Up to three wires, each 2 mm thick, lie side by side on a circuit board in a robot joint (6.4 mm across in all) and turn down through a hole in the board into a tube. The sharp board edge would cut them as the joint twists the harness.

- Board: 1.6 mm thick, with a 12 mm hole. The part stays in it for good.
- Below the hole, on the same axis, is a tube with a 7.5 mm bore inside its liner. It turns with the joint, and the liner ends 0.5 mm under the board, so the part may not stand out below.
- A cable tie, 2.5 mm wide, crosses the wires 8.5 mm from the hole's axis, through two slots in the board. It needs something to pull against.
- The wires' plug begins 11 mm from the axis.
- Wires bend to no less than 7 mm at their centre. With the joint at zero, they have 2 mm of slack in the tube.
- Yearly need: 300.

One small piece does three jobs: it lines the hole, carries the wires under the tie, and rounds the corner.

The liner is 11.4 mm outside for the 12 mm hole, with a 7.5 mm bore that carries on the tube's. A collar 1.5 mm wider all round rests on the board and sets the depth while the adhesive cures. From it a bed runs out to 10.65 mm, just short of the plug. It is 1.5 mm thick and 6.4 mm wide, the same as the three wires, so the tie closes squarely round wires, bed and board.

Between bed and bore the top falls away in a saddle of 6 mm radius. With half a wire on top, the centre line bends at 7 mm. But at the middle wire such a saddle meets the bore after only 33° of the 90° turn, and would leave a sharp edge there. So from 27° on it is rounded to 1 mm; beyond the saddle, only the slack keeps the wires from a tighter bend.

Cut straight across, the saddle would run down to 0.35 mm above the underside beside the outer wires, with no room for that rounding. So it runs all round the hole and meets the bore at one height, and the collar is 14.4 mm across to take its full width.

A round saddle with a bed on one side takes both turning and milling, and 300 a year don't pay for a mould. Printed PA12 needs no tool, and tumbling smooths the surface under the wires. But it can come out 0.3 mm over size, so the liner has 0.6 mm to spare in the hole; with 0.2 mm, some pieces wouldn't enter.

The model, in CadQuery:

```python
"""Small wire guide."""

import cadquery as cq


def flat_three(wire):
    """How wide three wires lie side by side."""
    return 3 * wire + 2 * WIRE_GAP


EDGE = 0.3  # broken edge
PRINT_GAP = 0.35  # beside a printed face
BOARD = 1.6


class SMALL:
    """J4 to J6."""
    tube_bore_r = 4
    board_hole_r, wire = 6, 2
    liner = 0.25  # the liner's wall


WIRE_GAP = 0.2
BED = 1.5
RUN = 4
LIP = 1  # the rounding where the saddle runs into the bore

j = SMALL
j.bend = 3.5 * j.wire
j.flat = flat_three(j.wire)

bore, fit, top, saddle = j.tube_bore_r - j.liner, j.board_hole_r - 0.3, BOARD + BED, j.bend - j.wire / 2  # printed, the liner can come out 0.3 over size
collar = j.bend + 0.2  # the saddle ends on it
# from the saddle's centre to the lip's, and on to where the two arcs touch
across = j.bend - bore - LIP
rise = ((saddle - LIP) ** 2 - across ** 2) ** 0.5
share = saddle / (saddle - LIP)
low, touch = top - saddle + rise, (j.bend - across * share, top - saddle + rise * share)

# liner and collar, with the saddle all round the bore
guide = (
    cq.Workplane("XZ")
    .moveTo(bore, EDGE)
    .lineTo(bore, low)
    .tangentArcPoint(touch, relative=False)
    .tangentArcPoint((j.bend, top), relative=False)
    .lineTo(collar, top)
    .lineTo(collar, BOARD)
    .lineTo(fit, BOARD)
    .lineTo(fit, EDGE)
    .lineTo(fit - EDGE, 0)
    .lineTo(bore + EDGE, 0)
    .close()
    .revolve(360, (0, 0), (0, 1))
)

# the bed, from the collar's rim to the plug
bed = (
    cq.Workplane("XY", origin=(0, 0, BOARD))
    .moveTo(PRINT_GAP - (j.bend + RUN) / 2, 0)
    .rect(j.bend + RUN, j.flat)
    .extrude(BED)
    .cut(cq.Workplane("XY", origin=(0, 0, BOARD)).circle(j.bend + 0.1).extrude(BED))
)

result = guide.union(bed)
```
